Requirements for the shelf that carries a survey aircraft's electronics and comes out with them in one go. Datum: midway between its two fixing points, y aft.

- Two rails, each 10 mm wide, run fore and aft at x ±47. Each has an M3 nut at y 0.
- Behind, a 3 mm frame stands from y 140 to 143, with a slot 50.6 mm wide and 3.4 mm high level with the rails' tops.
- Power board: 100 x 72 mm, centre y 44, M3 holes 74 x 62 mm apart.
- Autopilot: 38 mm square, centre y 112, M3 holes 30.5 mm square.
- Control receiver 20 x 34 mm at x -38, y 112; radio 24 x 44 mm at x 38, y 112. Both are taped down.
- Load: about 0.1 kg of electronics, 10 g on landing, so 10 N.
- Only the front is within reach of a screwdriver.
- 150 a year.

With only the front in reach, the rear has to hold without screws. A 50 mm wide tongue slides into the frame's slot and stands 3 mm out behind it. Two ears at the front take M3 screws into the rails. When the landing's 10 N presses down, the rails carry it. When it pushes forward, the tongue is free to slide out of its slot, so the two screws take it all, 5 N each.

Everything lies in one plane, so the tray is laser-cut from 3 mm plywood. That also fits the 3.4 mm slot with 0.4 mm to spare. All holes are cut in the same pass, at 3.4 mm for M3.

The body is 104 mm wide, which covers the rails and leaves the radio 2 mm inside the edge. It stops 0.3 mm short of the frame, and the tongue keeps its rear end down on the rails.

The power board's screws stand only 10 mm inside the rails' centre lines, so pushing a plug home hardly bends the tray. Between them I cut out 60 x 52 mm, which saves about 6 g.

The model, in FreeCAD:

```python
"""Avionics tray. Its tongue slides into the mid frame, and two screws through its ears hold it on the rails.

y runs aft from the aircraft's nose, so the brief's datum is at y 238 here. z = 0 is the underside, which lies on the rails.
"""

import FreeCAD as App
import Part
from FreeCAD import Vector

PLY = 3
MID_FRAME_Y = 378
RAIL_X = 47
TRAY_HALF = 52
TRAY_FRONT = 244
TRAY_SCREW_Y = 238
TONGUE_W = 50
BOARD_Y = 282
BOARD_HOLES = (74, 62)
PILOT_Y = 350
PILOT_HOLES = 30.5


def both_sides(*points):
    return [(way * x, *rest) for x, *rest in points for way in (1, -1)]


def grid(across, along, x=0, y=0):
    return [(x + i * across / 2, y + k * along / 2) for k in (-1, 1) for i in (1, -1)]


def rounded_plate(width, length, radius, y):
    plate = Part.makeBox(width, length, PLY, Vector(-width / 2, y - length / 2, 0))
    corners = [e for e in plate.Edges if e.BoundBox.ZLength > PLY / 2]
    return plate.makeFillet(radius, corners)


def ear(x, y):
    r = TRAY_HALF - RAIL_X
    a, b = Vector(x - r, TRAY_FRONT, 0), Vector(x - r, y, 0)
    c, d = Vector(x + r, y, 0), Vector(x + r, TRAY_FRONT, 0)
    outline = Part.Wire([
        Part.LineSegment(a, b).toShape(),
        Part.Arc(b, Vector(x, y - r, 0), c).toShape(),
        Part.LineSegment(c, d).toShape(),
        Part.LineSegment(d, a).toShape(),
    ])
    return Part.Face(outline).extrude(Vector(0, 0, PLY))


tray = Part.makeBox(2 * TRAY_HALF, MID_FRAME_Y - 0.3 - TRAY_FRONT, PLY, Vector(-TRAY_HALF, TRAY_FRONT, 0))
tongue = rounded_plate(TONGUE_W, 12, 3, MID_FRAME_Y)
ears = [ear(x, y) for x, y in both_sides((RAIL_X, TRAY_SCREW_Y))]
tray = tray.multiFuse([tongue, *ears]).removeSplitter()

window = rounded_plate(BOARD_HOLES[0] - 14, BOARD_HOLES[1] - 10, 8, BOARD_Y)
holes = [
    Part.makeCylinder(1.7, PLY + 2, Vector(x, y, -1))
    for x, y in [
        *both_sides((RAIL_X, TRAY_SCREW_Y)),
        *grid(*BOARD_HOLES, y=BOARD_Y),
        *grid(PILOT_HOLES, PILOT_HOLES, y=PILOT_Y),
    ]
]

result = tray.cut([window, *holes]).removeSplitter()
Part.show(result)
```
